While a robot welds, its wire feeder is live, and the steel shelf under it is earthed. This part goes between them and holds the feeder, about 7 kg, which has four M6 threads in its base on 100 × 260 mm (the long way fore and aft); from below, four M6 screws on 140 × 180 mm about the same centre come up through the shelf and reach 12.4 mm above its top. The shelf offers 178 × 365 mm. No screw may bridge the two, and metal dust must not do so easily either; 300 are needed a year.

Two separate sets of screws keep the circuit open: one ties the feeder to the pad, the other the pad to the shelf. Phenolic laminate insulates, stands warmth and holds a thread. The pad is routed from sheet, then drilled and tapped, 170 × 300 mm.

The thickness of 16 mm follows from the screws. Those of the shelf reach 12.4 mm into tapped holes, twice their diameter, and end 3.6 mm below the feeder. Those of the feeder go in from underneath, in counterbores of 14 mm, 11 mm deep. With a washer, their live heads stay 3.4 mm above the shelf, and 5 mm of laminate remain to clamp.

Dust can still collect in the counterbores, so they need a look when the feeder is serviced. The shelf covers them: its four screws come out first, and the pad is lifted off together with the feeder.

The part in build123d (millimetres):

```python
"""Feeder insulator.

The origin is on the robot's elbow axis, not on the pad: the pad's middle is at PAD_AT, its underside lies on the shelf at z = 56, and y runs aft.
"""

from typing import NamedTuple
from build123d import *

DOWN = (Align.CENTER, Align.CENTER, Align.MAX)
DRAFT = 1.5  # degrees, on cast faces


class Thread(NamedTuple):
    pitch: float
    core: float
    clear: float
    head: float
    key: float


METRIC = {3: Thread(0.5, 2.5, 3.4, 5.5, 2.5), 4: Thread(0.7, 3.3, 4.5, 7, 3), 5: Thread(0.8, 4.2, 5.5, 8.5, 4), 6: Thread(1, 5, 6.6, 10, 5),
          8: Thread(1.25, 6.8, 9, 13, 6), 10: Thread(1.5, 8.5, 11, 16, 8), 12: Thread(1.75, 10.2, 13.5, 18, 10), 16: Thread(2, 14, 18, 24, 14)}


class Cut(NamedTuple):
    """Round holes of one size, sunk from `top` below a side's face."""
    kind: str
    name: str
    points: tuple
    d: float
    depth: float
    top: float = 0
    thread: float = 0
    lead: float = 0


class Side(NamedTuple):
    """A face that is machined from one direction, and what is cut into it."""
    plane: Plane
    cuts: list


def drilled(name, points, d, depth, top=0):
    return Cut("drill", name, tuple(points), d, depth, top)


def sunk(name, points, d, depth, top=0):
    """Counterbores and spot faces."""
    return Cut("sink", name, tuple(points), d, depth, top)


def tapped_through(name, points, m, depth, top=0):
    return Cut("tap", name, tuple(points), m, depth, top, depth)


def machine(*sides):
    """Cuts the sides' holes and seats into the part that is being built."""
    for side in sides:
        for cut in side.cuts:
            if cut.kind == "face":
                (x0, y0), (x1, y1), r = *cut.points, cut.d / 2
                swept = outline((x0 - r, y0 - r, r), (x1 + r, y0 - r, r), (x1 + r, y1 + r, r), (x0 - r, y1 + r, r))
                add(drafted(swept, side.plane.offset(-cut.top - cut.depth), cut.depth, 0), mode=Mode.SUBTRACT)
                continue
            with Locations(*[side.plane.location * Pos(x, y, -cut.top) for x, y in cut.points]):
                Cylinder(cut.d / 2, cut.thread or cut.depth, align=DOWN, mode=Mode.SUBTRACT)
                if 0 < cut.thread < cut.depth:
                    Cylinder(METRIC[cut.d].core / 2, cut.depth, align=DOWN, mode=Mode.SUBTRACT)
                if cut.lead:
                    Cone(cut.d / 2 - cut.lead, cut.d / 2 + cut.lead, 2 * cut.lead, align=DOWN, mode=Mode.SUBTRACT)


def corners(dx, dy, at=(0, 0)):
    return [(at[0] + u * dx / 2, at[1] + v * dy / 2) for u, v in ((1, 1), (-1, 1), (-1, -1), (1, -1))]


def above(z, x=0, y=0):
    return Plane((x, y, z))


def below(z, x=0, y=0):
    """A plane that faces -z; its axes are x and -y."""
    return Plane((x, y, z), x_dir=(1, 0, 0), z_dir=(0, 0, -1))


def flipped(points):
    """Points of a plane, seen on the plane that faces it."""
    return [(x, -y) for x, y in points]


def outline(*points):
    """A sketch through (x, y) corners; a third number rounds that corner."""
    flat = [p[:2] for p in points]
    if sum(a[0] * b[1] - b[0] * a[1] for a, b in zip(flat, flat[1:] + flat[:1])) < 0:
        flat.reverse()
    with BuildSketch() as sketch:
        Polygon(*flat, align=None)
        for p in points:
            if len(p) > 2:
                fillet(sketch.vertices().sort_by_distance(p[:2])[0], p[2])
    return sketch.sketch


def drafted(sketch, plane, height, draft=DRAFT, edge=0):
    """A sketch drawn out along the plane's normal with draft, its far edges rounded."""
    with BuildPart() as part:
        with BuildSketch(plane):
            add(sketch)
        extrude(amount=height, taper=draft)
        if edge:
            fillet(part.faces().sort_by(Axis(plane.origin, plane.z_dir))[-1 if height > 0 else 0].edges(), edge)
    return part.part


SHELF_TOP = 56
FEEDER_FOOT = 72
PAD_AT, PAD, PAD_CORNER = (95, 375), (170, 300), 4
SHELF_SLOTS = corners(140, 180, PAD_AT)
FEEDER_HOLES = corners(100, 260, PAD_AT)
FEEDER_SUNK = 11
FEEDER_PAD_UNDERSIDE = Side(below(SHELF_TOP), [drilled("feeder screws", flipped(FEEDER_HOLES), METRIC[6].clear, FEEDER_FOOT - SHELF_TOP),
                                               sunk("screw heads", flipped(FEEDER_HOLES), 14, FEEDER_SUNK),
                                               tapped_through("shelf", flipped(SHELF_SLOTS), 6, FEEDER_FOOT - SHELF_TOP)])

with BuildPart() as part:
    with BuildSketch(above(SHELF_TOP)), Locations(PAD_AT):
        RectangleRounded(*PAD, PAD_CORNER)
    extrude(amount=FEEDER_FOOT - SHELF_TOP)
    machine(FEEDER_PAD_UNDERSIDE)

result = part.part
```
